- The hub of a grapple's double jaw; it turns on a fixed 50 mm pin and ties the jaw's plates together.
- Heights from the frame's lower plate: the upper plate is 182 mm above it.
- Jaw plates, to be welded on: the lower from 8 to 38 mm, with a 69.2 mm hole; an upper stack from 134 to 170 mm, with 68.4 mm holes.
- Bushes: one pressed in from each end, 55 mm outside, 40 mm long, with a 2.5 mm thrust flange.
- Torque between lower and upper plates: up to 13 kN m at peak pressure.
- Room: a piston rod passes 55 mm from the axis when the jaws are shut.
- Quantity 150 a year. Outdoors, greased weekly.

Torsion sets the outside diameter. With a 55 mm bore, an 80 mm tube has a torsion modulus of 78,000 mm³, so 13 kN m gives 167 MPa. S355 yields in shear at about 205. A 75 mm tube would see 221 MPa and yield. At 80 mm there is still 15 mm to the piston rod.

It is turned from hollow S355 bar, which welds well. Both ends step down to 68 mm to enter the plates. The shoulders are 96 mm apart, so the tube itself spaces lower and upper plates for welding. Weld all round at both shoulders with a 7 mm throat, and weld the plates of the upper stack to each other, so that the torque goes straight into the 80 mm section: the 68 mm ends have a torsion modulus of only 35,300 mm³, and would see 368 MPa and yield if they had to carry it all. On the 80 mm circle the 7 mm throat sees 185 MPa; a 5 mm one would see 259 and yield.

The length is 176 mm: with two 2.5 mm flanges it leaves 1 mm of play in the 182 mm gap. The bore is finished to 55 mm after welding, because heat pulls it out of round.

An M8 × 1 grease hole enters at mid-length, between the bushes. It raises the stress locally, so that is the place to inspect.

The model, in CadQuery:

```python
"""Jaw tube. Its shoulders space the upper lug (lowest plate of the upper stack) and the lower tine (the lower jaw plate).

z = 0 is the tube's lower end, 3 mm above the frame's lower plate; the constants in _Z count from a level 194 mm above that plate.
"""

import math
import cadquery as cq


def polar(r, angle, centre=(0, 0)):
    return centre[0] + r * math.cos(math.radians(angle)), centre[1] + r * math.sin(math.radians(angle))


GREASE_D, GREASE_PITCH = 8, 1  # DIN 71412 nipple
SEAT_50 = 55
HUB_TOP_Z, HUB_D = -15, 68
JAW_TUBE_D = 80
JAW_TUBE_L = 176
UPPER_T = 15
LOWER_T = 30
UPPER_Z = -39
LOWER_Z = -186
TINE_SPACER_T = 6
UPPER_LUG_Z = UPPER_Z - TINE_SPACER_T - UPPER_T

JAW_TUBE_Z = HUB_TOP_Z - JAW_TUBE_L

bore, spigot, r = SEAT_50 / 2, HUB_D / 2, JAW_TUBE_D / 2
low, high = LOWER_Z + LOWER_T - JAW_TUBE_Z, UPPER_LUG_Z - JAW_TUBE_Z
wall = r - bore

part = (
    cq.Workplane("XZ")
    .polyline([(bore, 0), (spigot, 0), (spigot, low), (r, low), (r, high), (spigot, high), (spigot, JAW_TUBE_L), (bore, JAW_TUBE_L)])
    .close()
    .revolve(360, (0, 0), (0, 1))
    .faces("<Z or >Z").edges(cq.selectors.RadiusNthSelector(0)).chamfer(0.8)
    .faces("<Z or >Z").edges(cq.selectors.RadiusNthSelector(-1)).chamfer(0.5)
)

# grease hole, with its thread at the major diameter
grease_plane = cq.Plane(origin=(*polar(r, 60), JAW_TUBE_L / 2), xDir=(0, 0, 1), normal=(*polar(1, 60), 0))
part = (
    part.copyWorkplane(cq.Workplane(grease_plane))
    .pushPoints([(0, 0)])
    .cboreHole(GREASE_D - GREASE_PITCH, GREASE_D, 8, wall + 5)
)

result = part
```
